Four equal cranks carry this part, and a heated tube holder on it, round a 2 mm circle at up to 1,400 rpm. Points are x/y in mm from the central crank pin; heights are from the plane on which the holder's posts stand.
- Outer pins, at ±41/31.5 and 0/-51: bearings 16 x 5, from -5 to 0, with retainer screws 26 apart in x.
- Central pin: bearing 16 x 5, from -4 up, sliding on a 45 N wave spring 1.5 high.
- Pin shoulders, 10.4 across, come from below.
- Posts at ±59/±45, held by M4 screws from below: each brings up to 8 N vertically and 5 N sideways.
- Cable guide: M3 screws at -52.5/-24 and -52.5/12.
- Below, about the orbit's centre: a weight sweeps a radius of 42.5 up to -7.4; a motor, 36 across at 62/0, reaches -3.
- Above: an 80 mm fan at 6.5 draws air from below.
- 2,000 a year.

Four equal cranks bind if the bearing centres above and below disagree. So the outline is laser-cut from plate, and all four seats are then bored in one set-up. Aluminium keeps the orbiting mass down.

The plate is an open cross with 14 mm arms to the posts and the front bearing. Air passes between them to the fan, and the motor stands in the gap on the right. A narrow bar on the left carries the cable guide.

At 6.35 mm the plate leaves 1.35 mm under the outer bearings and 1 mm above the turning weight. An arm carries 8 N at 62 mm from the hub: 8 x 62 / (14 x 6.35² / 6) = 5 MPa.

The outer seats are 15.99 mm, a light press fit, because the load runs round these outer rings and would make loose ones creep. The central seat is 16.01 mm and 5.5 mm deep. Its bearing slides, so the wave spring can press the platform down on the other three.

The part in CadQuery (millimetres):

```python
"""Platform. An open cross, so that the fan above it can draw; z = 0 is its top."""

import math

import cadquery as cq

IDLERS = [(-41, 31.5), (41, 31.5), (0, -51)]  # they stand round the load and carry it
CRANKS = [(0, 0), *IDLERS]
BEARING_D = 16
BEARING_W = 5
LIP_D = 14
TIGHT, SEAT_LEAD_IN = 0.01, 0.3
SEAT_D = BEARING_D - TIGHT
FLOAT_D = BEARING_D + 0.01
FLOAT_DEPTH = 5.5
WAVE_BORE = 12
RETAINER_SPAN = 26
PLATFORM_T = 6.35
ARM_W = 14
BAR_W = 8
BAR_X = -52.5
GUIDE_SCREWS = [(BAR_X, -24), (BAR_X, 12)]
POSTS = [(a * 59, b * 45) for a in (-1, 1) for b in (-1, 1)]


def pair(x, y, span, along):
    return [(x + s * span / 2, y) if along == "x" else (x, y + s * span / 2) for s in (-1, 1)]


PLATFORM_RETAINER_SCREWS = [p for c in IDLERS for p in pair(*c, RETAINER_SPAN, "x")]


def turned(outline):
    """A round piece from its (radius, z) outline."""
    return cq.Workplane("XZ").polyline(outline).close().revolve(360, (0, 0, 0), (0, 1, 0))


def seat(d, depth):
    """The room of a bearing seat that runs down from z = 0, with its lead-in."""
    return turned([(0, 0), (d / 2 + SEAT_LEAD_IN, 0), (d / 2, -SEAT_LEAD_IN), (d / 2, -depth), (0, -depth)])


def platform_blank():
    blank = cq.Workplane("XY").pushPoints(CRANKS).circle(BEARING_D / 2 + 4.5).extrude(-PLATFORM_T)
    for x, y in POSTS[:2]:
        arm = (
            cq.Workplane("XY")
            .slot2D(2 * math.hypot(x, y) + ARM_W, ARM_W, math.degrees(math.atan2(y, x)))
            .extrude(-PLATFORM_T)
        )
        blank = blank.union(arm)
    arm_l = -IDLERS[2][1]
    return (
        blank
        .union(cq.Workplane("XY").center(0, -arm_l / 2).rect(ARM_W, arm_l).extrude(-PLATFORM_T))
        # carries the lead guide
        .union(cq.Workplane("XY").center(BAR_X, 0).rect(BAR_W, 80).extrude(-PLATFORM_T))
        .union(cq.Workplane("XY").pushPoints(IDLERS).slot2D(RETAINER_SPAN + 9, 9).extrude(-PLATFORM_T))
        .pushPoints(IDLERS).hole(LIP_D)
        .pushPoints([(0, 0)]).hole(WAVE_BORE)
    )


result = (
    platform_blank()
    .pushPoints(POSTS).hole(4.5)
    .pushPoints(PLATFORM_RETAINER_SCREWS + GUIDE_SCREWS).hole(3)  # M3
    .cut(seat(FLOAT_D, FLOAT_DEPTH))
)
for x, y in IDLERS:
    result = result.cut(seat(SEAT_D, BEARING_W).translate((x, y, 0)))
```
